- A small cover on each side of a gripper's body. It keeps loose pivot pins from sliding out and hides the drive hub.
- Seat: a recess with round ends, 33.9 × 14.9 mm and 1.2 mm deep. The outer face should finish flush.
- From the recess's centre, two plain 3.4 mm holes lie 3.4 mm above and below. They break into a slot 3.0 mm under the recess floor, where a jaw arm moves.
- Pins of 3 mm end level with the floor, 9 mm either side of centre and 1.3 mm above it. They push outward with a few newtons at most. On one side of the body the drive hub takes the place of one pin: its end lies 1.6 mm below the floor, in a hole 10.8 mm wide at the floor.
- A channel 4 mm wide at the upper edge admits a thin blade. A technician must get the cover off by hand and put it back.
- Both sides of the body should take the same cover. 6,000 a year, dry indoor use.

Since the pins hardly push, the cover can simply press in and needs no screws. It is a PC-ABS moulding from a plain two-plate mould: a plate 33.6 × 14.6 × 1.2 mm with two pegs on its back. That leaves 0.15 mm play all round and a flush face.

The pegs are 3.3 mm across, loose in their holes. Three short crush ribs on each stand out to 3.64 mm and do all the gripping, so scatter in the holes changes the rib's crush and not the fit of a whole peg. I expect about 30 N to pull a cap off, to be tested.

At 2.7 mm long the pegs stop 0.3 mm short of the arm's slot. Each is cored to 1.3 mm, so there is no thick lump to sink the visible face. The plate is symmetrical both ways, and one mould serves both ears.

The model, in build123d:

```python
"""Ear cap. Keeps the pins in and covers the hub; the outer face lies on z = 0."""

from build123d import *

UP = (Align.CENTER, Align.CENTER, Align.MIN)
CAP_L = 33.6
CAP_H = 14.6
CAP_T = 1.2
PEG_D, PEG_CORE_D, PEG_L, PEG_OFFSET, PEG_PLAY = 3.4, 1.3, 2.7, 3.4, 0.1
PEG_RIB_ARC, PEG_RIB_L, PEG_RIB_TIGHT = 14, 0.8, 0.24  # three crush ribs on each peg take up the scatter and alone grip: a cap comes off with about 30 N

pegs = [(0, s * PEG_OFFSET, CAP_T) for s in (1, -1)]
with BuildPart() as cap:
    with BuildSketch():
        SlotOverall(CAP_L, CAP_H)
    extrude(amount=CAP_T)
    with Locations(*pegs):
        Cylinder((PEG_D - PEG_PLAY) / 2, PEG_L, align=UP)
    chamfer(cap.edges().group_by(Axis.Z)[-1], 0.3)
    with Locations(*pegs):
        with PolarLocations(0, 3):
            Cylinder((PEG_D + PEG_RIB_TIGHT) / 2, PEG_RIB_L, PEG_RIB_ARC, align=None)
        Cone(PEG_CORE_D / 2, PEG_CORE_D / 2 + 0.04, PEG_L, align=UP, mode=Mode.SUBTRACT)

result = cap.part
```
